This plate closes the top of a welded steel box that raises a take-out robot above a moulding machine, and the robot's foot bolts down on it. From the box's centre, the foot's M16 bolts stand at x = -132 and 102 mm and y = ±32 mm; the foot is 20 mm thick, reaches from x = -155 to 125 mm and y = -62 to 62 mm, has a 50 mm hole over the box's centre, and has 3 mm washers under the bolt heads, and the box's walls are 12 mm thick and measure 366 × 182 mm outside. Nobody can reach inside the closed box, the robot tips the joint with up to 1.8 kN·m along x and 0.5 kN·m across, and we need 400 a year.

The bolts can't have nuts, since the box is closed, so the plate itself must carry the threads. I make it of 25 mm mild steel, which welds to the walls and gives the M16 threads depth to spare: a 40 mm bolt passes 23 mm of washer and foot and engages 17 mm.

The foot tips about its edge. With roughly 257 mm of lever along x and 94 mm across, the worst bolt sees about 3.5 + 2.7 = 6.2 kN, which is little for M16.

The outline is 378 × 194 mm, 6 mm beyond the walls all round, and that ledge carries the weld, which can only be laid from outside: 12 mm walls on a 25 mm plate want a fillet of 5 mm leg, where a ledge of 2 mm would hold only a 2 mm leg and 1.4 mm throat. It is laser-cut with 4 mm corners, then drilled and tapped. The thread pattern sits 15 mm off the middle, as the foot asks. A 50 mm hole in the centre vents the box. The box's bottom plate is welded to the same walls in the same way, so I ask its designer for the same outline of 378 × 194 mm.

CAD program (CadQuery, mm):

```python
"""Spacer top."""

import cadquery as cq


def grid(us, vs):
    return [(u, v) for u in us for v in vs]


RISER_PLATE = 25
RISER_VENT = 50
SPACER_L = 378  # 6 beyond the walls all round, for a weld of 5 mm leg
SPACER_W = 194
FOOT_BOLTS = grid((-132, 102), (-32, 32))

thread = 16

plate = (
    cq.Workplane("XY")
    .rect(SPACER_L, SPACER_W)
    .extrude(RISER_PLATE)
    .edges("|Z")
    .fillet(4)
)
plate = plate.cut(
    cq.Workplane("XY").pushPoints(FOOT_BOLTS).circle(thread / 2).extrude(RISER_PLATE)
)
plate = plate.cut(cq.Workplane("XY").circle(RISER_VENT / 2).extrude(RISER_PLATE))

result = plate
```
